A robot charges through two brass strips set in a nylon block. Behind each strip, two M4 screws clamp a cable lug and a plain washer to the block's back. This part goes through the nylon round each screw.

- Distance from the lug's face to the back of the strip: 10.74 mm.
- It passes 10 A from lug to strip, for hours, and must not rely on the screw for that.
- It takes the screw's clamping force of about 1 kN, so that the joint stays tight when the nylon warms and creeps.
- The strip is 10 mm high; the lug's ring is 8 mm across. The nylon will be bored to suit.
- Indoor air, some damp. 800 a year.

Current and clamping force both want a solid metal path, so the sleeve is a plain brass tube. Free-cutting C360 is turned, drilled and parted from bar in one go, then faced, because the length is the one size that matters: 10.74 brings it level with the nylon, and the screw pulls metal onto metal.

The bore is 4.3, which clears an M4 screw. An outside diameter of 6 stays within the lug's ring and leaves 13.8 mm² of brass. At 10 A that is 0.7 A/mm², so it hardly warms; at 1 kN it is 73 MPa, which brass bar bears without creeping as nylon does.

Nickel plating keeps the end faces from tarnishing, where a poor contact would heat up.

The part in CadQuery (millimetres):

```python
"""Contact sleeve. Takes the screw's force and the charging current from terminal to strip, past the plastic."""

import cadquery as cq

CONTACT_FACE = 264
CONTACT_STRIP_T = 4.76
CONTACT_BACK = 248.5
SLEEVE_D, SLEEVE_BORE, SLEEVE_L = 6, 4.3, CONTACT_FACE - CONTACT_STRIP_T - CONTACT_BACK

result = cq.Workplane("XY").circle(SLEEVE_D / 2).circle(SLEEVE_BORE / 2).extrude(SLEEVE_L)
```
